A mobile robot charges from rails in the floor through two sprung contacts under its base. Please design the contact. It carries 20 A at 54 V and slides onto rails, ramped at their ends, that lift it 2 mm.

Heights are from its lower face at rest.
- Guide: a plastic bore of 16.5 mm from 24 to 36. The contact hangs on the guide's top.
- Above it, a 23 mm bore up to a plastic cover at 60.
- The cover is 4 mm thick. Its opening is 10.6 mm round, with two flats 8.6 apart.
- Spring: 16 mm outside, 13.6 inside, 20 mm long when fitted under the cover; about 15 N on the rail.
- A cable lug for an M5 screw lies on top, at 70.

Lift must end at 5 mm, and the lug must not turn while its screw is tightened. Each robot has two, so 1,000 a year.

It is a stepped pin, so it is turned, with two flats milled on. Copper carries 20 A with little heat, and 8 µm of silver keeps the resistance low at the rubbing face and the lug's seat.

From the bottom up:
- The shank is 16.3 mm, with 0.1 mm of play all round in its guide. A 3 mm chamfer helps it up the ramp at the rail's end.
- A 22 mm collar from 36 to 40 hangs on the guide and carries the spring.
- A 13 mm neck centres the spring and ends at 55. Its shoulder meets the cover after exactly 5 mm.
- The 10 mm stem has flats 8 mm apart, which run in the cover's opening. They take the torque when the M5 screw is tightened, so nobody needs a second spanner. They hold the contact but not the lug, which the screw's head can drag round, so the fitter holds the lug's cable by hand meanwhile.

The M5 thread is 14 mm deep in the stem's end.

The model, in build123d:

```python
"""Charging contact."""

import math
from build123d import *

LOW = (Align.CENTER, Align.CENTER, Align.MIN)
PITCH = {3: 0.5, 4: 0.7, 5: 0.8, 6: 1, 10: 1.5, 16: 1.5}
TAP_DEPTH, DRILL_DEPTH = 14, 18
CONTACT = [(0, 0), (16.3, 0, 3), (16.3, 36), (22, 36, 0.3), (22, 40, 0.3), (13, 40), (13, 55, 0.3), (10, 55), (10, 70, 0.5), (0, 70)]
CONTACT_FLATS = 8  # they run in the cap, and hold the contact while its terminal is tightened


def chamfered(outline):
    """A turned outline with its chamfers worked in."""
    points = []
    for before, corner, after in zip(outline[-1:] + outline[:-1], outline, outline[1:] + outline[:1]):
        if len(corner) == 2:
            points.append(corner)
            continue
        for other in (before, after):
            dd, dz = other[0] - corner[0], other[1] - corner[1]
            share = corner[2] / math.hypot(dd / 2, dz)
            points.append((corner[0] + dd * share, corner[1] + dz * share))
    return points


def half_section(outline):
    with BuildSketch(Plane.XZ) as section:
        Polygon(*[(d / 2, z) for d, z in chamfered(outline)], align=None)
    return section.sketch


def tapped_section(size, z, way, tapped=TAP_DEPTH, drilled=DRILL_DEPTH):
    """A blind tapped hole from the face at z: thread, core hole and drill point."""
    core = size - PITCH[size]
    return half_section([(d, z + way * depth) for d, depth in [(0, 0), (size, 0), (size, tapped), (core, tapped), (core, drilled), (0, drilled + 0.3 * core)]])


with BuildPart() as contact:
    revolve(half_section(CONTACT), Axis.Z)
    revolve(tapped_section(5, CONTACT[-1][1], -1), Axis.Z, mode=Mode.SUBTRACT)
    with Locations(*[(0, way * (CONTACT_FLATS + 4) / 2, CONTACT[-3][1]) for way in (1, -1)]):
        Box(20, 4, 20, align=LOW, mode=Mode.SUBTRACT)

result = contact.part
```
